This is one half of the closure that holds a worn prop to the forearm. The wearer opens and closes it with the other hand, without tools.

Datum: middle of the front edge of the shelf that carries it; Y runs back.

- The shelf is 70 mm wide and 12 mm thick. The piece is fixed to its side face at X −35, from Y 44 on.
- The forearm's back lies at Y 111, with a flat 12 mm wide in the middle. The forearm wears the cuff of a stretch knit glove.
- The other half is 1.5 mm thick, with loop pile outward. It comes from X +35, rounds the back of the arm on a 29 mm inner radius and ends 6 mm past the middle.
- Pull: up to 60 N along its length.
- It must adjust to the arm and be easy to grip.

Yearly need: 10.

The other half carries loop, so this one is hook tape, bought by the roll and cut to length. It is 12 mm wide, to match the shelf's side face, and 1.5 mm thick.

Measured on its inner side it is about 145 mm long. It runs 38 mm straight back along the side, rounds the back of the arm, and lies on the loop tape across the flat and for another 50° of the far curve. That makes about 38 mm of overlap.

At 60 N the closure sees 60 / (12 × 38) = 0.13 N/mm² in shear. That is a real load for hook-and-loop and needs a pull test.

The last 22 mm leaves the curve in a straight line, and its last 16 mm is a tab for the fingers. With hooks to its very end the tab would not stay free: the loop tape under it would catch them. Between the shelf's end at Y 82 and the loop tape, another 46 mm of bare hooks would lie against the knit cuff and snag it. So both stretches are lined with close-woven nylon ribbon, 12 mm wide and 0.5 mm thick, sewn over the hooks along both edges before the tape is fixed to the shelf. Loop tape would cover the hooks too, but at 1.5 mm it is too thick for the 1.1 mm between this tape and the cuff.

The tab's lining is 16 mm long and starts 6 mm after the curve, where it clears the loop tape. The lining toward the cuff is 45 mm long and ends 1 mm short of the loop tape. When the tape is let out for a thicker arm, as much more of its hooks lies bare there.

The model, in FreeCAD:

```python
"""Lower hook tape.

The origin is at the fixed end, on the inner face and halfway across the width: X -35, Y 44 from the brief's datum.
The tape is drawn turned over: y runs back as in the brief, but x points the other way, out of the shelf's side face.
"""

import math
import FreeCAD as App
import Part
from FreeCAD import Vector

PLATE_T = 15
SHELF_T = 12
ARM_FRONT = 74  # to the forearm, from the front of a plate, PLATE_T thick, that stands against the shelf's front edge
LOWER = dict(width=70, arm_w=64, arm_d=52, strap_from=44)
TAPE_T, TAPE_TAIL, TAPE_TAIL_ANGLE = 1.5, 16, 50
TAPE_LIFT = 6  # from the curve to the tab, whose lining clears the loop tape from there on
LINING_T, LINING_TURN = 0.5, 85  # ribbon over the hooks; toward the cuff it ends 1 mm short of the loop tape


def way(heading):
    return Vector(math.cos(math.radians(heading)), math.sin(math.radians(heading)), 0)


def line(a, b):
    return Part.LineSegment(a, b).toShape()


def arc(centre, r, a, b):
    return Part.Arc(centre + way(a) * r, centre + way((a + b) / 2) * r, centre + way(b) * r).toShape()


def extruded(edges):
    """The section inside the edges, given in order, extruded half the tape's width each way."""
    section = Part.Face(Part.Wire(edges))
    section.translate(Vector(0, 0, -SHELF_T / 2))
    return section.extrude(Vector(0, 0, SHELF_T))


# From the shelf's edge round the back of the arm; the hook tape lies over the loop tape and ends in a tab.
flat = LOWER["arm_w"] - LOWER["arm_d"]
radius = (LOWER["width"] - flat) / 2
lead = ARM_FRONT - PLATE_T + LOWER["arm_d"] - radius - LOWER["strap_from"]
radius += TAPE_T
flat -= TAPE_T
tail = 180 + TAPE_TAIL_ANGLE
near = Vector(-radius, lead, 0)
far = Vector(-radius - flat, lead, 0)

sides, ends = [], []
for r in (radius, radius + TAPE_T):
    first = Vector(r - radius, 0, 0)
    curve_end = far + way(tail - 90) * r
    last = curve_end + way(tail) * (TAPE_LIFT + TAPE_TAIL)
    sides.append([
        line(first, near + way(0) * r),
        arc(near, r, 0, 90),
        line(near + way(90) * r, far + way(90) * r),
        arc(far, r, 90, tail - 90),
        line(curve_end, last),
    ])
    ends.append((first, last))
inner, outer = sides
fixed_end, free_end = [line(a, b) for a, b in zip(*ends)]
tape = extruded(inner + [free_end] + outer[::-1] + [fixed_end])

# The tab's lining, on the inner face of the straight end
tab = far + way(tail - 90) * (radius - LINING_T) + way(tail) * TAPE_LIFT
along = way(tail) * TAPE_TAIL
across = way(tail - 90) * LINING_T
tab_lining = extruded(Part.makePolygon([tab, tab + along, tab + along + across, tab + across, tab]).Edges)

# The lining toward the cuff, from the shelf's end round the first curve
cuff_lining = extruded([
    arc(near, radius, 0, LINING_TURN),
    line(near + way(LINING_TURN) * radius, near + way(LINING_TURN) * (radius - LINING_T)),
    arc(near, radius - LINING_T, 0, LINING_TURN),
    line(near + way(0) * (radius - LINING_T), near + way(0) * radius),
])

result = tape.multiFuse([tab_lining, cuff_lining]).removeSplitter()
Part.show(result)
```
